Halfway up a robot's lower body, a level shelf ties four posts together and holds the outer shell to its shape. Two liquid sprayers hang on that shell. Datum: body centre line, x right, y ahead, in mm.

- Posts: 20 square, at (±58, ±50). A 4 mm pin sticks out 5 mm at the front and back of each, and the shelf lies on these.
- Corner brackets on top: M5 screws at (±80, ±50).
- Eight shell lugs on top: M4 screws at radius 228.9, at ±45°, ±80°, ±100° and ±135° from ahead.
- Shell inside radius: 245.
- Cables and air pass on the centre line (65 across) and at (0, −165), (70, 150) and (±185, 0) (45 across).
- Load: up to 100 N down on one rear lug.
- Number needed: 120 a year.

The shelf is a flat disc with many openings, so it is laser-cut from 5052-H32 aluminium sheet. At this load it needs no bent rim.

Thickness follows from the rear lugs. The farthest stands about 170 mm from the nearest post; 100 N there gives 17 N m. Over some 100 mm of sheet, 3.04 mm thick, that is 17,000/154 = 110 MPa, under 60% of yield.

Sheet this thin holds too little thread for M4 and M5 screws under load. Self-clinching nuts go in from below instead: four M5 for the brackets and eight M4 for the lugs. The fitter then works from above, with no spanner below.

The post openings are 20.8 mm square, so the shelf slides down the posts and still bears on the pins. The disc is 480 mm across, leaving 5 mm to the shell, which touches only the lugs. Cable ways are 50 and 70 mm, with room for rubber edging.

CAD program (CadQuery, mm):

```python
"""Shelf."""

import math
import cadquery as cq

DISC_T = 3.04
WALL = 3
CLINCH = {4: 5.4, 5: 6.4}  # holes for self-clinching nuts
TOWER, TOWER_W = [(x, y) for x in (-58, 58) for y in (-50, 50)], 20
SHELF_TOP = 445
SHELF_R = 240
CORNER_HOLE = 12
CORNER_SCREWS = [(math.copysign(abs(x) + TOWER_W / 2 + CORNER_HOLE, x), y) for x, y in TOWER]
LUG_ANGLES = (45, 135, 225, 315)
LUG_HOLE = 16
SEAM_ANGLES = (80, 100, 260, 280)  # lugs on shelf and floor plate hold the lower shells beside their seams
SHELF_ANGLES = LUG_ANGLES + SEAM_ANGLES
SHELF_WAYS, SHELF_WAY, CENTRE_WAY = [(0, -165), (70, 150), (-185, 0), (185, 0)], 50, 70  # cable and air ways
LOWER = [(266, 220), (260, 350), (233, 565), (188.5, 672)]


def polar(r, angle):
    return r * math.cos(math.radians(angle)), r * math.sin(math.radians(angle))


def radius_at(line, z):
    """The radius of a cone through two corners (radius, height), at a height."""
    (r0, z0), (r1, z1) = line
    return r0 + (r1 - r0) * (z - z0) / (z1 - z0)


BELT_CONE = LOWER[1:3]
SHELF_LUG_R = radius_at(BELT_CONE, SHELF_TOP) - WALL - 0.2
SHELF_SPOTS = [polar(SHELF_LUG_R - LUG_HOLE, 90 - a) for a in SHELF_ANGLES]

tower_holes = (
    cq.Workplane("XY")
    .pushPoints(TOWER)
    .rect(TOWER_W + 0.8, TOWER_W + 0.8)
    .extrude(-DISC_T)
    .edges("|Z")
    .fillet(1.5)
)

plate = (
    cq.Workplane("XY")
    .circle(SHELF_R)
    .circle(CENTRE_WAY / 2)
    .extrude(-DISC_T)
    .cut(tower_holes)
    .pushPoints(SHELF_WAYS)
    .hole(SHELF_WAY)
    .pushPoints(CORNER_SCREWS)
    .hole(CLINCH[5])
    .pushPoints(SHELF_SPOTS)
    .hole(CLINCH[4])
)

result = plate
```
